The lower arm of a welding robot turns between two cheeks. A reducer carries it on the right. This part carries it on the left, and cables and the shoulder motor pass through its middle. Distances run outward from the arm's left face.

- Arm: bore 108 mm, 19 mm deep; six M3 threads on a 116.5 mm circle.
- Bearing: sealed, 110 x 126 x 8 mm, inner ring pressed on, held by a 2 mm snap ring with a 108 mm groove.
- Cheek: bore 126 mm, from 2 to 38 mm out. The bearing lies inside it.
- Motor: 103 mm over its corners; it must come out with this part in place.
- Radial load: 4 kN when the arm runs into its waist stop.
- Dust in the joint's gap must not reach the motor.
- 120 a year.

Motor and bearing leave little between them: 103 mm has to pass inside 110 mm. The bore is 104 mm, so the journal's wall is 3 mm. That is enough, since 4 kN at 11 mm from the arm bends the 110/104 ring by less than 2 MPa. Steel C45, turned from tube, keeps such a thin ring round and wastes little metal.

A 6 mm spigot is pressed into the arm by 0.04 mm, so the journal runs true with the arm's bore. A 125 mm collar, 6 mm thick, takes the six sunk screws and still turns freely in the cheek. A small step then holds the bearing 7 mm out from the arm. The snap ring's groove follows behind it.

The wall has no opening anywhere. With the sealed bearing it shuts the gap off from the motor.

The model, in build123d:

```python
"""Shoulder trunnion."""

import math
from types import SimpleNamespace as Sizes
from build123d import *

CLEAR = {2: 2.4, 3: 3.4, 4: 4.5, 5: 5.5, 6: 6.6, 8: 9, 12: 13.5}
SERVO_750 = Sizes(watts=750, frame=80, corner=103, pilot=70, pcd=90, m=5, flange=8, shaft=19, reach=35, key=6, stator=62, brake=96, length=122, brake_d=70, encoder_d=60, socket=109, end=(6, 16), grams=2800)
SHOULDER_GEAR = Sizes(od=138, ft=12, pcd=126, n=12, m=5, body=113, top=113, pilot=12, rear=106, depth=33, back=7, split=2, outz=24, outd=90, opcd=66, on=8, om=8, bore=0, mouth=74, web=4, way=12)
SHOULDER_BEARING = Sizes(d=110, od=126, seat=126.02, wide=8, clip=2, groove=108, land=3, grams=150)
J2 = Sizes(gear=SHOULDER_GEAR, servo=SERVO_750, bearing=SHOULDER_BEARING, half=78, web=95, well=125, rim=8, floor=10, pocket=84, spigot=100, pcd=112, m=6, sleeve=108, sleeve_pcd=116.5, way=104, zero=(-30, -62), limits=(-80, 98))
TRUNNION_FLANGE, TRUNNION_SPIGOT, TRUNNION_SCREWS, TRUNNION_COUNTERBORE = 6, 6, 6, 5.8
TRUNNION_PRESS = 0.04  # the spigot is tight in its link, so the journal runs true with the reducer
CUT = Mode.SUBTRACT


def polar(r, angle):
    return r * math.cos(math.radians(angle)), r * math.sin(math.radians(angle))


def circle_of(pcd, n, start=0):
    return [polar(pcd / 2, start + k * 360 / n) for k in range(n)]


def rod(d, z0, z1, plane=Plane.XY):
    return Solid.make_cylinder(d / 2, abs(z1 - z0), plane.offset(min(z0, z1)))


def turned(points, plane=Plane.XY):
    """A body of revolution about the plane's normal, through (diameter, z); a third number chamfers that corner."""
    with BuildPart() as body:
        with BuildSketch(Plane.XZ) as half:
            Polygon(*[(p[0] / 2, p[1]) for p in points], align=None)
            for p in points:
                if len(p) > 2:
                    chamfer(half.vertices().sort_by_distance((p[0] / 2, p[1], 0))[0], p[2])
        revolve(axis=Axis.Z)
    return plane * body.part.solid()


def holes(plane, spots, d, depth):
    """Holes from the plane down into the part that is being built."""
    add([rod(d, -depth, 0, plane.shift_origin(plane.from_local_coords(spot))) for spot in spots], mode=CUT)


def trunnion(j, collar, high, spigot):
    """A hollow journal for the harness; z = 0 lies on the inner link's left face."""
    b = j.bearing
    groove, journal = high + 1 + b.wide, b.d + 0.01
    shoulder = [(collar, high, 0.4), (b.d + 3, high)] if collar > b.d + 3 else []
    return turned([(j.way, -TRUNNION_SPIGOT, 0.8), (spigot, -TRUNNION_SPIGOT, 0.6), (spigot, 0), (collar, 0), *shoulder, (b.d + 3, high + 1), (journal, high + 1), (journal, groove), (b.groove, groove),
                   (b.groove, groove + b.clip + 0.15), (journal, groove + b.clip + 0.15), (journal, groove + b.clip + b.land, 0.8), (j.way, groove + b.clip + b.land, 1)])


j = J2

spots = circle_of(j.sleeve_pcd, TRUNNION_SCREWS)
with BuildPart() as journal:
    add(trunnion(j, j.bearing.od - 1, TRUNNION_FLANGE, j.sleeve + TRUNNION_PRESS))
    holes(Plane.XY.offset(TRUNNION_FLANGE), spots, CLEAR[3], TRUNNION_FLANGE)
    holes(Plane.XY.offset(TRUNNION_FLANGE + 1), spots, TRUNNION_COUNTERBORE, 4.3)

result = journal.part
```
